When a drone's rear arm is folded for carrying, something on the deck's side has to catch its 40 mm carbon tube, stop it there and let it go at a hand pull of no more than 60 N. Measured from the flat outer face of the deck rail at mid-height, the tube's axis crosses 74 mm out and 49 mm up. It runs about 19 degrees aslant to the rail and arrives from outside, moving almost level. The rail is 50 mm high and has two holes for M4 screws, 10 mm above and 10 mm below mid-height. The tube must not be scratched, mud and spray get everywhere, and 240 are needed a year.

The tube should snap in, stay put and come out by hand, so the holder needs a spring that won't rust or scratch carbon. Acetal is springy, slippery and indifferent to water, and lets jaw and spring be one piece. A flat shape cut from 12 mm sheet needs no mould for 240 a year.

The lower jaw is stiff and stops the arm. Above it a leaf 6.5 mm thick, freed by an 8 mm slit, ends in a beak that drops 2.3 mm below the top of the seat. I expect it to let go at about 45 N, to be tested.

A round seat would bind, because the tube crosses the plate aslant: it needs 40 / cos 19 + 12 x tan 19 = 46.4 mm. The seat is therefore a slot 46.8 mm long. The foot is 40 mm high, with two M4 threads 10 mm deep.

The part in build123d (millimetres):

```python
"""Arm hook."""

from math import atan2, degrees, radians, tan
from build123d import *

PITCH = {3: 0.5, 4: 0.7, 5: 0.8, 6: 1}
ARM_Z = 603
SIDE_MOTOR_X, SIDE_MOTOR_Y, END_MOTOR_Y, SWEEP = 847, 535, 925, 22
HEADINGS = (-SWEEP, SWEEP, 180 - SWEEP, 180 + SWEEP, -90, 90)
MOTORS = [(sx * SIDE_MOTOR_X, sy * SIDE_MOTOR_Y) for sx, sy in ((1, -1), (1, 1), (-1, 1), (-1, -1))] + [(0, -END_MOTOR_Y), (0, END_MOTOR_Y)]
SIDE_REACH, END_REACH = 747, 490  # root block to motor axis
BLOCK_W = 56
FACE_HALF = BLOCK_W / 2 + 2
FOLD, FOLD_TILT = 98, 14  # front arms swing back and down, rear arms forward and up
FOLD_ROLLS = (-FOLD_TILT, 180 - FOLD_TILT, FOLD_TILT, 180 + FOLD_TILT)
PIN_Y = 16
FORK_BACK = -22
HOOK_Y, HOOK_T, HOOK_FOOT, HOOK_THREAD, HOOK_SCREWS_Z = 76, 12, (15, 20), 10, (-10, 10)
CLIP_Y = -150  # a shorter hook for each front arm
HOOK_SEAT_R, HOOK_SKEW, HOOK_BEAK, HOOK_SLIT = 20.1, 3.3, 2.3, 8  # the seat is a slot, as the tube crosses it aslant
LEAVES = {HOOK_Y: (19, 6.5), CLIP_Y: (34, 11.5)}  # each spring leaf's root behind the seat's centre, and its thickness; they let go at 45 and 85 N


def facing(point, direction):
    """A place whose z axis points along direction."""
    return Plane(point, z_dir=direction).location


def spot(place, *point):
    return (place * Pos(*point)).position


def way(place, *direction):
    return spot(place, *direction) - place.position


PODS = [Pos(x, y, ARM_Z) * Rot(0, 0, heading) for (x, y), heading in zip(MOTORS, HEADINGS)]
BLOCKS = [pod * Pos(-SIDE_REACH if k < 4 else -END_REACH, 0, 0) for k, pod in enumerate(PODS)]
HINGES = [block * Pos(-FORK_BACK, 0, 0) * Rot(roll, 0, 0) for block, roll in zip(BLOCKS, FOLD_ROLLS)]
DECK_CORNERS = [spot(BLOCKS[k], 0, s * FACE_HALF, 0) for k, s in ((4, 1), (0, -1), (0, 1))]  # front right quarter of the plates
DECK_HALF = DECK_CORNERS[2].X


def lathe_shape(outline, axis=Axis.Z):
    """An outline of (radius, place along the axis), revolved."""
    with BuildPart(mode=Mode.PRIVATE) as turned:
        with BuildSketch(Plane.XZ if axis == Axis.Z else Plane.XY):
            Polygon(*[(r, h) if axis == Axis.Z else (h, r) for r, h in outline], align=None)
        revolve(axis=axis)
    return turned.part


def blind_hole(d, depth, mouth, direction):
    """The room of a tapped hole: the thread, then the tap drill with its point."""
    r, core, end = d / 2, (d - PITCH[d]) / 2, depth + 3 * PITCH[d]
    return facing(mouth, direction) * lathe_shape([(0, -1), (r, -1), (r, depth), (core, depth), (core, end), (0, end + core * tan(radians(20)))])


def hook_seat(y):
    """Where a folded arm crosses the hook at y, in the hook's x and z and turned to face the arm's way in; and the slant of the crossing."""
    folded = HINGES[y > 0] * Pos(0, PIN_Y, 0) * Rot(0, 0, FOLD) * Pos(0, -PIN_Y, 0)
    along, back = way(folded, 1, 0, 0), way(folded, 0, -1, 0)
    seat, out = folded.position + along * ((y - folded.position.Y) / along.Y), back - along * (back.Y / along.Y)
    mouth = round(degrees(atan2(out.Z, out.X)))
    return Pos(round(seat.X - DECK_HALF, 1), round(seat.Z - ARM_Z, 1)) * Rot(0, 0, mouth), round(degrees(atan2(along.Z, along.X))) - mouth


def hook_outline(y):
    """A stiff lower jaw, and a leaf whose beak springs over the tube."""
    (seat, slant), (foot, half), (root, leaf) = hook_seat(y), HOOK_FOOT, LEAVES[y]
    low = Vector(HOOK_SKEW, 0).rotate(Axis.Z, slant + 180 * (slant > 0))  # the centre of the seat's lower end
    jaw = HOOK_SEAT_R - low.Y
    beak, top = jaw - HOOK_BEAK, jaw + leaf
    head = [spot(seat, *corner, 0) for corner in ((-17, -jaw - 12), (17, -jaw - 8), (17, 0), (21, 0), (21, top), (-35 if y > 0 else -43, top))]
    below, above = ([(foot, -half), (30, 8)], [(head[-1].X, 36), (foot, half + 4)]) if y > 0 else ([(0, -half - 12)], [(head[-1].X, half)])
    with BuildSketch(mode=Mode.PRIVATE) as outline:
        Polygon((0, -half), *below, *[(p.X, p.Y) for p in head], *above, (0, half), align=None)
        fillet(outline.vertices().sort_by_distance(head[-1])[0], 12 if y > 0 else 5)
        fillet(outline.vertices().sort_by_distance(head[-2])[0], 3)
        with Locations(seat):
            SlotCenterToCenter(2 * HOOK_SKEW, 2 * HOOK_SEAT_R, rotation=slant, mode=Mode.SUBTRACT)
            Polygon((low.X, -jaw), (12, -jaw), (22, -jaw - 3), (22, beak + 4), (14, beak), (low.X, beak), align=None, mode=Mode.SUBTRACT)
            with Locations(((-root - low.X) / 2, jaw - HOOK_SLIT / 2)):
                SlotCenterToCenter(root - low.X, HOOK_SLIT, mode=Mode.SUBTRACT)
            Polygon((-root, jaw - HOOK_SLIT), (-18, 7), (0, 7), (0, jaw - HOOK_SLIT), align=None, mode=Mode.SUBTRACT)
    return outline.sketch


y = HOOK_Y

with BuildPart(mode=Mode.PRIVATE) as plate:
    extrude(Plane.XZ * hook_outline(y), amount=HOOK_T / 2, both=True)
    add([blind_hole(4, HOOK_THREAD, (0, 0, z), (1, 0, 0)) for z in HOOK_SCREWS_Z], mode=Mode.SUBTRACT)

result = plate.part
```
